Design the driven gear that carries the propeller of a small flying toy. It turns on a fixed 2 mm spindle at 13,050 rpm against the motor's carrier.

Heights are from the toy's base. The pinion has 9 teeth, module 0.4, 20°, profile shift +0.3. It sits 6 mm from the spindle, from 14.5 to 17.0 mm, and the ratio must be 2.33:1. Two oiled bushes, 3.5 × 2 mm, go into your piece; their outer faces, at 9.25 and 15.5 mm, run on washers. Above, the carrier's bearing boss, 4.9 mm across, comes down to 15.8, and its floor is at 17.1.

The propeller's hub comes on from below and fills 10.2 to 14.4 mm. Its bore is 5.42 mm with two flats 4.92 mm apart. It must not slide off again. Torque is 1.4 mN·m in flight and 3.4 at the start; lift pushes the propeller upward. We need 500,000 a year.

Twenty-one teeth give 21 / 9 = 2.33. A shift of −0.3 answers the pinion's +0.3 and keeps the centres at 0.4 × 30 / 2 = 6 mm. The starting force on a tooth is only 3.4 / 4.2 = 0.8 N, so moulded acetal suits: it is slippery and wears well.

The teeth run from 14.4 to 16.7 mm, beside the bearing boss. A 5.5 mm recess in the top clears that boss by 0.3 mm all round, so gear and bearing share the same height.

Below hangs a sleeve, 5.5 mm across with flats 5.0 mm apart, 0.08 mm tight in the propeller. The flats carry the torque. A bead, 0.1 mm proud at the lower end, stops the hub sliding back. In flight, lift presses the hub against the gear's underside. The bushes press into 3.42 mm seats against shoulders and stand 0.1 mm proud, so only bronze touches the washers.

CAD program (CadQuery, mm):

```python
"""Gear wheel."""

import math
import cadquery as cq

grip = 0.08  # interference of bushes, motor and propeller, each of which is also trapped
play = 0.1  # room between mouldings that only locate each other
spindle_hole_d = 2.4
bush_d = 3.5
bush_l = 2
bush_proud = 0.1
washer_t = 0.2
end_float = 0.25  # under the rotor and above the cage
lower_thrust_z, middle_thrust_z = 8.8, 15.5
rotor_z = lower_thrust_z + washer_t + end_float
module = 0.4
gear_teeth = 21
shift = 0.3
addendum = 0.9
backlash = 0.12
gear_z, gear_top_z, gear_recess_d = 14.4, 16.7, 5.5
sleeve_d, sleeve_flats, sleeve_bead = 5.5, 5.0, 0.1
prop_hub_d, prop_hub_z = 7, 10.2


def polar(r, a):
    return r * math.cos(math.radians(a)), r * math.sin(math.radians(a))


def turned(points):
    """A solid turned about z from its half section."""
    return cq.Workplane("XZ").polyline(points).close().revolve(360, (0, 0), (0, 1))


def pin(d, z0, z1, mouth=0.0):
    """A round plug from z0, where it has a lead-in of mouth, to z1."""
    way, r = math.copysign(1, z1 - z0), d / 2
    start = [(r + mouth, z0), (r, z0 + way * mouth)] if mouth else [(r, z0)]
    return turned([(0, z0), *start, (r, z1), (0, z1)])


def bush_seat(face_z, way):
    """The seat of a bush that goes in at face_z, along way (1 up, -1 down), with its shoulder."""
    return pin(bush_d - grip, face_z, face_z + way * (bush_l - bush_proud), 0.15)


def toothed(teeth, profile_shift, z0, z1):
    """An involute spur gear of 20 degrees from z0 to z1, with a tooth on +x."""
    pitch_r, pressure = module * teeth / 2, math.radians(20)
    base_r = pitch_r * math.cos(pressure)
    tip_r = pitch_r + module * (addendum + profile_shift)
    root_r = pitch_r - module * (1.25 - profile_shift)
    thickness = module * (math.pi / 2 + 2 * profile_shift * math.tan(pressure)) - backlash / 2

    def half(r):
        angle = math.acos(min(base_r / r, 1))
        return math.degrees(thickness / (2 * pitch_r) + math.tan(pressure) - pressure - math.tan(angle) + angle)

    step = 360 / teeth
    mid_r = (base_r + tip_r) / 2
    gear = cq.Workplane("XY", origin=(0, 0, z0)).moveTo(*polar(root_r, -half(root_r)))
    for a in (k * step for k in range(teeth)):
        gear = (
            gear.lineTo(*polar(base_r, a - half(base_r)))
            .threePointArc(polar(mid_r, a - half(mid_r)), polar(tip_r, a - half(tip_r)))
            .threePointArc(polar(tip_r, a), polar(tip_r, a + half(tip_r)))
            .threePointArc(polar(mid_r, a + half(mid_r)), polar(base_r, a + half(base_r)))
            .lineTo(*polar(root_r, a + half(root_r)))
            .threePointArc(polar(root_r, a + step / 2), polar(root_r, a + step - half(root_r)))
        )
    return (
        gear.close()
        .extrude(z1 - z0)
        .edges("|Z")
        .filter(lambda e: math.hypot(e.Center().x, e.Center().y) < root_r + 0.01)
        .fillet(0.3 * module)
    )


foot_z, web_z = rotor_z + bush_proud, middle_thrust_z - bush_proud
bead_r, bead_z = sleeve_d / 2 + sleeve_bead, prop_hub_z - play

# The propeller is pushed over a bead at the sleeve's end, and can't slide back
sleeve = turned(
    [
        (0, foot_z),
        (sleeve_flats / 2 - 0.15, foot_z),
        (bead_r, bead_z - 2 * sleeve_bead),
        (sleeve_d / 2, bead_z),
        (sleeve_d / 2, gear_z),
        (0, gear_z),
    ]
).intersect(cq.Workplane("XY").box(sleeve_flats, prop_hub_d, 2 * gear_z))

result = (
    sleeve.union(toothed(gear_teeth, -shift, gear_z, gear_top_z))
    .cut(pin(gear_recess_d, web_z, gear_top_z))
    .cut(bush_seat(foot_z, 1))
    .cut(bush_seat(web_z, -1))
    .cut(pin(spindle_hole_d + 0.4, foot_z, web_z))
)
```
